Where a drone's landing leg meets its cross brace, two half clamps close on the tubes from opposite sides; design the half that takes the nuts. The leg is 22 mm across and runs straight through. The brace is 20 mm across, leaves at 70 degrees to the leg, and ends 16 mm from the leg's axis. Both axes lie in one plane, which is the datum. Two M4 bolts, 38 mm long under the head, cross that plane squarely: one where the axes meet, one 34 mm along the brace. The other half puts their heads 15.5 mm from the plane. About 135 N of batteries, water and their holders hangs on the joint in hover, and a hard landing pulls along the brace with about 420 N. It gets wet with mild detergent. We build 480 of these a year.

Two bores at 70 degrees take several set-ups to machine, but a shell split in the plane of both axes opens straight out of a two-part mould. I mould it in nylon with 30% glass, for stiffness under the nuts.

The walls are 3.5 mm. The run along the leg is 44 mm long and the branch reaches 48 mm, which leaves 14 mm of grip beyond the second bolt. The shell stops 0.3 mm short of the middle plane, so the bolts close on the tubes before the halves touch.

Each 4.5 mm bolt hole has a boss, tapering to 11 mm, whose flat top is 15.5 mm from the plane. That leaves 7 mm of the 38 mm bolt for the nut. The bolts pass through the tubes, so the 420 N doesn't depend on friction. The ends have 1 degree of draft.

The part in CadQuery (millimetres):

```python
"""Nut side clamp."""

from math import cos, radians, sin, tan
import cadquery as cq

CLEAR = {3: 3.4, 4: 4.5, 5: 5.5, 6: 6.6}  # clearance holes, ISO 273 medium
SKID_D = 20
LEG_D = 22
SPLAY = 20
TEE_WALL, TEE_RUN, TEE_BRANCH, TEE_BOLT, TEE_BOSS_D, TEE_BOSS_H, TEE_GAP, TEE_DRAFT = 3.5, 44, 48, 34, 11, 15.5, 0.6, 1


def polar(r, angle):
    return r * cos(radians(angle)), r * sin(radians(angle))


def rod(d, start, end):
    """A round bar along x."""
    return cq.Workplane("YZ", origin=(start, 0, 0)).circle(d / 2).extrude(end - start)


def drafted(length):
    """A block below z = 0 whose ends, at x = -length and length, are drafted from z = 0."""
    depth = 20
    low = length - depth * tan(radians(TEE_DRAFT))
    return (
        cq.Workplane("XZ")
        .polyline([(-length, 0), (length, 0), (low, -depth), (-low, -depth)])
        .close()
        .extrude(40, both=True)
    )


BRACE_TEE = (LEG_D, SKID_D, 90 - SPLAY)  # tube in the run, tube in the branch, angle between


def tee_shell(run, branch, angle):
    """The lower shell of a tee: a run along x and a branch, each with a cross bolt along z.

    The braces' tees are two shells each, which their bolts draw onto the tubes.
    """
    half = TEE_RUN / 2
    centres = [(0, 0), polar(TEE_BOLT, angle)]

    body = rod(run + 2 * TEE_WALL, -half - 1, half + 1).intersect(drafted(half))
    sleeve = rod(branch + 2 * TEE_WALL, 0, TEE_BRANCH + 1).intersect(drafted(TEE_BRANCH))
    body = body.union(sleeve.rotate((0, 0, 0), (0, 0, 1), angle))

    for x, y in centres:
        boss = cq.Solid.makeCone(
            TEE_BOSS_D / 2 + 0.5, TEE_BOSS_D / 2, TEE_BOSS_H, cq.Vector(x, y, 0), cq.Vector(0, 0, -1)
        )
        body = body.union(cq.Workplane(obj=boss))

    bolts = cq.Workplane("XY").pushPoints(centres).circle(CLEAR[4] / 2).extrude(40, both=True)
    gap = cq.Workplane("XY", origin=(0, 0, -TEE_GAP / 2)).rect(150, 150).extrude(20)
    return (
        body.cut(bolts)
        .cut(rod(run, -40, 40))
        .cut(rod(branch, 0, TEE_BRANCH + 1).rotate((0, 0, 0), (0, 0, 1), angle))
        .cut(gap)
    )


result = tee_shell(*BRACE_TEE)
```
